- 400,000 a year, two to each car scissor jack: the arm between a side joint and the saddle under the car.
- Measured from its 9 mm saddle pin, the side joint's axis is 160 mm away. The joint's pin is 24 mm thick on one side and 15 mm on the other.
- It folds down into a lower arm that is 34.5 mm wide inside, and sits in a saddle of the same inside width.
- A 27 mm thrust bearing on the jack's screw sits between its sides at the joint, and must not touch them.
- Its twin is the same piece turned end for end, on a pin 31.5 mm away. Round teeth, nine to a full circle and 5.3 mm thick on a 15.75 mm radius, keep their angles equal from 5 to 58 degrees.
- Loads: 14.1 kN of compression, and 1.8 kN on the mesh from an off-centre seam and a sideways push.
- A 95 × 23 mm label needs a flat place on top.

The width is settled from both sides. Outside, 33.9 mm leaves 0.3 mm a side in the lower arm and the saddle. Inside, walls of 2.5 mm leave 28.9 mm, so the 27 mm bearing clears them by 0.95 mm a side.

The arm is a channel of S355, pierced, ribbed and folded in a progressive die, then electrocoated. Its ribs go inward, because the outside runs close to its neighbours. The flat web takes the label.

The teeth of the two walls lie half a pitch apart, so the arm meshes with its own copy and needs no left and right versions. They also bear in turn, so one tooth in one wall carries the whole 1.8 kN. Its neck of 5 × 2.5 mm, or 12.5 mm², sees 144 MPa of shear, but the tooth is weakest below the neck, where the force has a longer lever. The force passes through the round tooth's centre. 2.6 mm below that the tooth is 5.66 mm wide and sees 1.8 kN / 14.2 mm², or 127 MPa, of shear and 1.8 kN × 2.6 mm / 13.4 mm³, or 350 MPa, of bending. Together that makes √(350² + 3 × 127²), or 413 MPa, which is over the 355 MPa yield. So the tooth as drawn, in S355, does not carry its load. The arm must be made of S500MC, which yields at 500 MPa and can be folded to the same 2.5 mm inside radius. Nothing thicker is needed then.

The 9 mm pin bears in plain punched holes at 7.05 kN / 22.5 mm², or 313 MPa. That is close to the 355 MPa yield, but the pin presses toward the arm's length and not toward an edge.

The model, in OpenSCAD:

```openscad
// Upper arm, drawn upside down: the web, which is on top in the jack, lies at the bottom. The saddle pin's axis is at x = 0, z = 0.

$fn = 96;
eps = 0.01;

ARM = 160; // rivet to trunnion
MODULE = 3.5;
TEETH = 9;
PITCH_R = MODULE * TEETH / 2; // also half the spacing of the rivets
PLAY = 0.3; // between walls
PIN_PLAY = 0.2; // of pins in holes that are punched before bending
ARM_T = 2.5;
BEND_R = 2.5;
LOWER_W = 39.5;
UPPER_W = LOWER_W - 2 * (ARM_T + PLAY);
UPPER_WEB = 15.5;
// the web runs on behind the rivet, which keeps the bend's notch away from the hole
WEB_FROM = -7;
WEB_TO = 141;
UPPER_EDGE = 11.5; // free edge of an upper wall
EAR_D = 38;
NECK_R = 8;
RELIEF = 3; // notches at the ends of the bends
// round teeth on the pitch circle; the gaps lie deeper, so that no tip bottoms
TOOTH_R = 2.65;
GAP_DROP = 0.35;
// degrees from x
FIRST_TOOTH = 85;
LAST_LOBE = 205;
HALF_PITCH = 180 / TEETH;
RIB_X = 76;
RIB_Z = 0;
RIB_L = 119;
RIB_W = 6;
RIB_H = 2;
RIB_R = 2;
// tooling holes
PILOT_D = 7;
PILOTS = [9, 125.5];
SADDLE_PIN = 9;
TRUNNION_D = 24;
TAIL_D = 15;

width = UPPER_W;
web = UPPER_WEB;
foot = BEND_R + ARM_T - web;
outward = -1;

function polar(radius, angle) = radius * [cos(angle), sin(angle)];

function arc(centre, radius, from, to, steps = 48) =
    [for (i = [0:steps]) centre + polar(radius, from + (to - from) * i / steps)];

// Arcs for a tooth at the angle first, a gap, a tooth and so on.
function toothed_edge(first, lobes) =
    let (
        to_gap = polar(PITCH_R - GAP_DROP, HALF_PITCH) - [PITCH_R, 0],
        gap_r = norm(to_gap) - TOOTH_R,
        tooth_sweep = atan2(to_gap.y, to_gap.x), // to either side of the middle
        gap_sweep = tooth_sweep - HALF_PITCH
    )
    [for (k = [0:lobes - 1])
        let (angle = first + k * HALF_PITCH)
        each (k % 2 == 0
            ? arc(polar(PITCH_R, angle), TOOTH_R, angle - tooth_sweep, angle + tooth_sweep)
            : arc(polar(PITCH_R - GAP_DROP, angle), gap_r, angle + 180 + gap_sweep, angle + 180 - gap_sweep))];

module round_corners(r) {
    offset(r = -r) offset(delta = r) // inner corners
        offset(r = r) offset(delta = -r) // outer corners
            children();
}

// An arm's wall. The two walls' teeth lie half a pitch apart, so the arm meshes with its own copy turned end for end.
module wall_outline(side) {
    first = FIRST_TOOTH + (side > 0 ? HALF_PITCH : 0);
    teeth = toothed_edge(first, floor((LAST_LOBE - first) / HALF_PITCH) + 1);
    heel = [WEB_FROM, foot + RELIEF / 2];
    notch = [2 * TOOTH_R, UPPER_EDGE];
    below = foot - ARM_T; // trimmed at the foot, which leaves its corner sharp
    intersection() {
        round_corners(ARM_T / 2)
            polygon(concat(teeth, [heel, [WEB_FROM, below], [ARM, below], [ARM, UPPER_EDGE], notch]));
        translate([-ARM, foot]) square(2 * ARM);
    }
}

// fillet between the free edge and the ear
module neck() {
    z = UPPER_EDGE + NECK_R;
    x = ARM - sqrt(pow(EAR_D / 2 + NECK_R, 2) - z * z);
    difference() {
        polygon([[x, z], [x, UPPER_EDGE], [ARM, 0]]);
        translate([x, z]) circle(r = NECK_R);
    }
}

module holes(journal) {
    circle(d = SADDLE_PIN + PIN_PLAY);
    translate([ARM, 0]) circle(d = journal + PIN_PLAY);
    translate([WEB_TO + RELIEF / 2, foot - RELIEF / 2])
        hull()
            for (way = [-1, 1])
                translate([0, way * RELIEF / 2]) circle(d = RELIEF);
}

module wall(side, journal) {
    translate([0, side * (width - ARM_T) / 2 + ARM_T / 2, 0])
        rotate([90, 0, 0])
            linear_extrude(ARM_T)
                difference() {
                    union() {
                        wall_outline(side);
                        translate([ARM, 0]) circle(d = EAR_D);
                        neck();
                    }
                    holes(journal);
                }
}

module emboss() {
    base_r = RIB_W / 2 + RIB_H;
    flat_r = RIB_W / 2 - RIB_R * tan(22.5);
    hull()
        for (way = [-1, 1])
            translate([way * (RIB_L - RIB_W) / 2, 0, 0])
                rotate_extrude()
                    polygon(concat(
                        [[0, -eps], [base_r, -eps], [base_r, 0]],
                        arc([flat_r, RIB_H - RIB_R], RIB_R, 45, 90, 12),
                        [[0, RIB_H]]
                    ));
}

// an emboss that rises from the given height above the middle of a wall's sheet
module rib(side, height) {
    translate([RIB_X, side * (width - ARM_T) / 2, RIB_Z])
        rotate([-90 * side * outward, 0, 0])
            translate([0, 0, height])
                emboss();
}

// the web with its two bends
module bent_web() {
    bend = BEND_R + ARM_T;
    core = [width - 2 * bend, 2 * (web - bend)];
    difference() {
        translate([WEB_FROM, 0, 0])
            rotate([90, 0, 90])
                linear_extrude(WEB_TO - WEB_FROM)
                    intersection() {
                        difference() {
                            offset(r = bend) square(core, center = true);
                            offset(r = BEND_R) square(core, center = true);
                        }
                        translate([-width, -web - eps]) square([2 * width, bend + 2 * eps]);
                    }
        for (x = PILOTS)
            translate([x, 0, -web - eps]) cylinder(d = PILOT_D, h = ARM_T + 2 * eps);
    }
}

difference() {
    union() {
        bent_web();
        wall(-1, TAIL_D);
        wall(1, TRUNNION_D);
        for (side = [-1, 1]) rib(side, ARM_T / 2);
    }
    for (side = [-1, 1]) rib(side, -ARM_T / 2);
}
```
